This float fills the space between the pressure tube and the hull shell near the bow of a small ROV, and should give at least 150 g of net lift at 100 m depth.

Measure from its rear end, where the next float begins. The tube is 106 mm in diameter, and the float slides onto it from behind. The shell's inside is 67.5 mm from the axis at 19 mm ahead and 62.5 mm at 59.5 mm ahead, with a slightly convex curve between; 22 mm behind the datum it is 67 mm. Locating bosses in the shell begin 44.5 mm ahead. The shell floods and holds the float in place, so it carries no other load. We build 50 vehicles a year.

Lift at 100 m needs a foam that 10 bar doesn't crush. Rigid closed-cell PVC foam of 160 kg/m3 stands about 20 bar; a lighter grade would lose that margin.

The sleeve is 44 mm long and stops 0.5 mm short of the bosses. Its bore of 106.6 mm slides over the tube with 0.3 mm all round. Outside it is a plain cylinder of 133.6 mm for the rear 20 mm, then a cone down to 129 mm, which follows the shell closely enough without a curved cut. The wall is 11.2 mm at its thinnest.

That makes 213 ml. Less 34 g of foam, it lifts about 179 g. A round shape can be turned and bored from one blank, and goes onto the tube at any angle.

The model, in build123d:

```python
"""Bow float."""

from build123d import *

FLOAT_BORE = 106.6
BOW_FLOAT = [(-158, 64.5), (-134, 66.8), (-114, 66.8)]  # the vehicle's y, which falls toward the nose, and radius; the rear end, at y = -114, becomes z = 0 and the nose lies toward +z


def contour(points):
    """The half section of a round piece from (r, z) corners; a third number is the radius of an arc that ends there, anticlockwise if positive."""
    with BuildSketch(Plane.XZ) as section:
        with BuildLine():
            for a, b in zip(points, points[1:] + points[:1]):
                RadiusArc(a[:2], b[:2], -b[2]) if len(b) > 2 else Line(a[:2], b[:2])
        make_face()
    return section.sketch


BOW_OUTSIDE = [(r, BOW_FLOAT[-1][0] - y) for y, r in BOW_FLOAT]

with BuildPart() as sleeve:
    revolve(contour(BOW_OUTSIDE + [(FLOAT_BORE / 2, 0), (FLOAT_BORE / 2, BOW_OUTSIDE[0][1])]), Axis.Z)

result = sleeve.part
```
